Two spring absorbers of a robot's track suspension hang side by side from one bar, which spans the track frame. Measured from mid-span, the frame's two 5 mm plates have their inner faces at ±88 mm and 12.3 mm holes for the bar, and it also has to tie them together. The absorbers' eyes have a 20 mm bore, are 20 mm wide, and must stay centred at +22 and -22 mm while they swing through a few degrees. Fully compressed, one pushes with 2.8 kN and the other with 1.3 kN. The place is wet and muddy. Needed: 600 a year.

I take both forces in one direction, which is worse than they can be. The nearer plate then carries 2.24 kN, and bending at the loaded eye is 2.24 kN × 66 mm = 148 N m. On a 19.95 mm seat that is 190 MPa. The section steps and is grooved close by, so I choose 42CrMo4 for its margin.

A 24 mm collar, 23.6 mm long, keeps the eyes apart. A circlip outside each holds it with 0.2 mm of play, so the eyes swing freely but stay at 22 mm.

The ends are 12 mm spigots. They are 4.5 mm long in 5 mm plates, so an M8 screw in each end, 18 mm deep, clamps the plate against the bar's shoulder and ties the frame.

The bar starts as bright stock, and each end is turned against the tailstock. It is then zinc plated.

The model, in OpenSCAD:

```openscad
// Anchor bar.

$fn = 96;

EDGE = 0.5;
PITCH = 1.25;            // M8
CORE = 6.8;              // M8
CIRCLIP = [19, 1.2];     // groove diameter and thickness, for a shaft of 20
END_PLAY = 0.2;
RUN = 0.05;
SPAN = 88;
SPIGOT = 12;
SPIGOT_LONG = 4.5;
BAR_THREAD = 18;
SHOCK_EYE_WIDE = 20;
SHOCK_V = 22;
ANCHOR_EYE = 20;
ANCHOR_COLLAR = 24;

eps = 0.01;

// The section of a piece from its upper half.
function both_ends(half) =
    concat(half, [for (i = [len(half) - 1 : -1 : 0]) [half[i][0], -half[i][1]]]);

// A blind tapped hole down from z = 0, with its lead-in and the drill's point.
module tapped(d, depth) {
    floor_z = -depth - 2 * PITCH;
    rotate_extrude()
        polygon([
            [0, eps],
            [d / 2 + 0.3, eps],
            [d / 2 + 0.3, 0],
            [d / 2, -0.3],
            [d / 2, -depth],
            [CORE / 2, -depth],
            [CORE / 2, floor_z],
            [0, floor_z - CORE / 2 / tan(70)]
        ]);
}

// Tapped holes in both ends of a bar.
module end_holes(d, half, depth) {
    for (side = [0, 1])
        mirror([0, 0, side])
            translate([0, 0, half])
                tapped(d, depth);
}

// The corners of a circlip's groove, from z upward, in a shaft of about d.
function groove(d, z) = [
    [d / 2, z],
    [CIRCLIP[0] / 2, z],
    [CIRCLIP[0] / 2, z + CIRCLIP[1] + 0.1],
    [d / 2, z + CIRCLIP[1] + 0.1]
];

// The corners of a bar's end that enters a plate.
function spigot(d, half, end = SPIGOT) = [
    [d / 2, half - EDGE],
    [d / 2 - EDGE, half],
    [end / 2, half],
    [end / 2, half + SPIGOT_LONG - EDGE],
    [end / 2 - EDGE, half + SPIGOT_LONG],
    [0, half + SPIGOT_LONG]
];

// A bar between the side plates, from the corners of its upper half and the diameter at its end.
module cross_bar(upper, d) {
    difference() {
        rotate_extrude()
            polygon(both_ends(concat(upper, spigot(d, SPAN))));
        end_holes(8, SPAN + SPIGOT_LONG, BAR_THREAD);
    }
}

seat = ANCHOR_EYE - RUN;
start = SHOCK_V - SHOCK_EYE_WIDE / 2 - END_PLAY;

cross_bar(
    concat(
        [
            [ANCHOR_COLLAR / 2, start - EDGE],
            [ANCHOR_COLLAR / 2 - EDGE, start],
            [seat / 2, start]
        ],
        groove(seat, SHOCK_V + SHOCK_EYE_WIDE / 2 + END_PLAY)
    ),
    seat
);
```
